- A 7-inch propeller for a heavily loaded quadcopter, turning anticlockwise seen from above. Two per aircraft, 6,000 a year.
- Datum: the hub's underside, on the rotor axis.
- Below: a metal seat 10.5 mm across with shallow radial grooves.
- Through it: an M5 shaft nose that ends 15 mm above the seat, threaded over its last 10 mm.
- Above: a lock nut 7.1 mm high with an 11.8 mm flange, which must sit fully on the thread.
- The neighbouring rotor's axis is 187 mm away, with a propeller of the same diameter.
- Duty: about 18 N of thrust at 18,400 rpm, for no more than 0.22 N·m.
- Dry air, 0 to 35 °C, with occasional grass strikes. Owners replace propellers often, so each must be cheap.

At 6,000 a year and a low price, the propeller is injection moulded in one piece. Glass-filled nylon, PA6-GF30, keeps thin blades stiff.

Three blades reach 88.9 mm and leave 9 mm to the neighbour. At 66 mm radius the blade angle is 14°, so the pitch is 2π x 66 x tan 14° = 103 mm, about 4 inches. Thrust and torque at that pitch are to be tested.

Each blade weighs about 2.2 g, centred near 41 mm. At 18,400 rpm it pulls with 335 N. Its 6 N of thrust, about 55 mm out from the root, adds 330 N·mm of bending. A root 2.7 mm thick, with 17 mm² and a section modulus of 5.2 mm³, would bear 20 MPa from the pull and about 60 MPa from the bending. The corner where it meets the hub can double these 80 MPa to 160 MPa, and moist PA6-GF30 breaks near 110 MPa.

A 1 mm fillet finds no room under the trailing edge, which lies only about 1 mm above the hub's underside. So the blade itself flares, from 3.5 mm thick at 9 mm radius to 5.2 mm at the hub. There it has 31 mm² and a section modulus of 18 mm³, so pull and bending make 11 + 18 = 29 MPa. Doubled by the corner, that is 58 MPa, about half of the 110 MPa. Away from the corner the blade bears most at 14 mm radius, about 60 MPa; a spin test at full thrust must prove both. Beyond this thicker root, blades thin from 2.4 mm at 14 mm radius to 1 mm at the tip, with 0.5 mm edges that the melt can fill.

The hub is 7.5 mm high. With the 7.1 mm nut that makes 14.6 mm, just inside the 15 mm nose. The blades start at 6.5 mm radius, within the hub's wall: further in, their flare would stand 0.3 mm out of the hub's top, and the nut would clamp on humps that creep. Six pockets from below keep its walls thin, and hub, bore and pockets have 0.5 to 1° of draft.

CAD program (FreeCAD, mm):

```python
"""Propeller CCW."""

import math
import FreeCAD as App
import Part
from FreeCAD import Vector

HUB_D, HUB_H, HUB_BORE, HUB_DRAFT = 13.6, 7.5, 5.1, 1
HUB_POCKETS, HUB_POCKET_D, HUB_POCKET_AT, HUB_POCKET_H = 6, 1.8, 4.6, 5
BLADES, BLADE_Z, CAMBER = 3, 3.3, 0.03
BLADE_EDGE = 0.5  # thickness of the rounded leading and trailing edges
# radius, leading edge, trailing edge, blade angle, thickness; the first four rows flare the root toward the hub
BLADE = [(4, 3.6, -3.8, 30, 6), (7, 3.6, -4, 30, 5), (8, 3.6, -4.2, 30, 3.9), (9, 3.7, -4.4, 30, 3.5), (14, 4.7, -6.4, 30, 2.4), (21, 6.5, -8.7, 29, 2.1), (30, 7.7, -10, 25, 1.8),
         (42, 8, -10.3, 21, 1.6), (54, 7.4, -9.9, 16.5, 1.45), (66, 6.2, -8.5, 14, 1.3), (76, 4.9, -6.6, 12, 1.2), (83, 3.8, -4.8, 11, 1.1),
         (87, 3, -3.6, 10.5, 1), (88.9, 1.9, -2.6, 10.5, 1)]


def turned(profile):
    """The half section (radius, z) of a round piece."""
    points = [Vector(r, 0, z) for r, z in profile]
    return Part.Face(Part.makePolygon(points + points[:1]))


def blade_line(row, side):
    """Points from the leading to the trailing edge: the back (side 1), the face (-1) or the camber line (0)."""
    radius, lead, trail, angle, thickness = row
    tilt = App.Rotation(Vector(1, 0, 0), angle)
    points = []
    for s in (0, 0.06, 0.2, 0.4, 0.6, 0.8, 1):
        y = lead + s * (trail - lead) + (2 * s - 1) * BLADE_EDGE / 2
        depth = BLADE_EDGE + (thickness - BLADE_EDGE) * 2.6 * math.sqrt(s) * (1 - s)
        middle = Vector(radius, y, BLADE_Z + y * math.tan(math.radians(angle)) + 4 * CAMBER * (lead - trail) * s * (1 - s))
        points.append(middle + tilt.multVec(Vector(0, 0, side * depth / 2)))
    return points


def blade_curve(row, side):
    curve = Part.BSplineCurve()
    curve.interpolate(Points=blade_line(row, side), Parameters=[0, 0.08, 0.22, 0.41, 0.6, 0.8, 1])
    return curve


def blade_section(row):
    back, face = blade_curve(row, 1), blade_curve(row, -1)
    ahead = App.Rotation(Vector(1, 0, 0), row[3]).multVec(Vector(0, 0.4, 0))
    ends = []
    for t, edge in ((0, BLADE_EDGE), (1, -BLADE_EDGE)):
        a, b = back.value(t), face.value(t)
        ends.append(Part.Arc(a, (a + b) * 0.5 + ahead * edge, b))
    return Part.Wire([curve.toShape() for curve in (back, ends[1], face, ends[0])])


def make_propeller_ccw():
    taper = math.tan(math.radians(HUB_DRAFT))
    up = Vector(0, 0, 1)

    blade = Part.makeLoft([blade_section(row) for row in BLADE], True, False, False, 8)
    # further in, the flare would bulge out of the hub's top, under the nut
    blade = blade.cut(Part.makeCylinder(HUB_D / 2 - 0.3, 4 * HUB_H, Vector(0, 0, -2 * HUB_H)))

    hub = turned([(0, 0), (HUB_D / 2 - BLADE_Z * taper, 0), (HUB_D / 2, BLADE_Z), (HUB_D / 2 - (HUB_H - BLADE_Z) * taper, HUB_H), (0, HUB_H)]).revolve(Vector(0, 0, 0), up, 360)
    blades = [blade.rotated(Vector(0, 0, 0), up, i * 360 / BLADES) for i in range(BLADES)]
    propeller = hub.fuse(blades).removeSplitter()

    holes = [Part.makeCone(HUB_BORE / 2 + HUB_H * taper / 2, HUB_BORE / 2, HUB_H)]
    for i in range(HUB_POCKETS):
        angle = math.radians(30 + i * 360 / HUB_POCKETS)
        at = Vector(HUB_POCKET_AT * math.cos(angle), HUB_POCKET_AT * math.sin(angle), 0)
        holes.append(Part.makeCone(HUB_POCKET_D / 2, HUB_POCKET_D / 2 - HUB_POCKET_H * taper, HUB_POCKET_H, at))
    return propeller.cut(holes).removeSplitter()


result = make_propeller_ccw()
Part.show(result)
```
